Task: connect a flexible supply cable to the side of a lamp's brass end cap. The connection carries 80 A, runs at up to 230 °C and gets tugged whenever the lamp is changed.

The cap has a blind round pocket, 9.1 mm in diameter and about 4.8 mm deep at its middle. Use the pocket's floor as datum. The joint with the cap builds up a fillet around the part as far as 10.5 mm from the floor, so keep the outside plain and round up to there. The cable is stranded copper, 25 mm² and 6.5 mm across, and comes straight in along the pocket's axis before it bends away. The part may stand up to 25 mm from the floor.

The cap is nickel plated once this part is fixed in it, and the cable is fitted after plating. One per lamp, 2,000 a year.

Common tin solder would soften at 230 °C, so the cable is crimped. The part is a piece of 9 × 1 mm copper tube, sawn 21 mm long. Copper crimps well, conducts well and takes silver braze, which fixes the tube in the pocket before plating with a gap of 0.05 mm a side.

The 7 mm bore lets the 6.5 mm cable slide in. The crimp then closes the bore to 5.4 mm, or 22.9 mm², which presses the 25 mm² of strands solid. The outside shrinks to 7.8 mm there.

The crimp starts 11 mm from the floor, just beyond the braze fillet, so the die stays clear of the joint. It is at full depth from 12 to 19.5 mm. The die stops 1.5 mm short of the mouth, which stays open as a bell, so the cable does not bend over a sharp edge when it is tugged.

The part in FreeCAD (millimetres):

```python
"""Ferrule. A tube that is crimped on the cable; the die stops short of its mouth."""

import FreeCAD as App
import Part
from FreeCAD import Vector

ferrule_d = 9
ferrule_bore = 7
ferrule_reach = 27.5
ferrule_floor = 6.5
waist_d, waist_start, waist_ramp, bell_length = 7.8, 11, 1, 1.5  # the ferrule's crimp, and the belled mouth that its die leaves
waist_bore = 5.4  # the cable's strands, pressed solid
ferrule_length = ferrule_reach - ferrule_floor

waist, bell = waist_start + waist_ramp, ferrule_length - bell_length
profile = Part.makePolygon([
    Vector(ferrule_bore / 2, 0, 0),
    Vector(ferrule_d / 2, 0, 0),
    Vector(ferrule_d / 2, 0, waist_start),
    Vector(waist_d / 2, 0, waist),
    Vector(waist_d / 2, 0, bell),
    Vector(ferrule_d / 2, 0, ferrule_length),
    Vector(ferrule_bore / 2, 0, ferrule_length),
    Vector(waist_bore / 2, 0, bell),
    Vector(waist_bore / 2, 0, waist),
    Vector(ferrule_bore / 2, 0, waist_start),
    Vector(ferrule_bore / 2, 0, 0),
])
ferrule = Part.Face(profile).revolve(Vector(0, 0, 0), Vector(0, 0, 1), 360)

result = ferrule
Part.show(result)
```
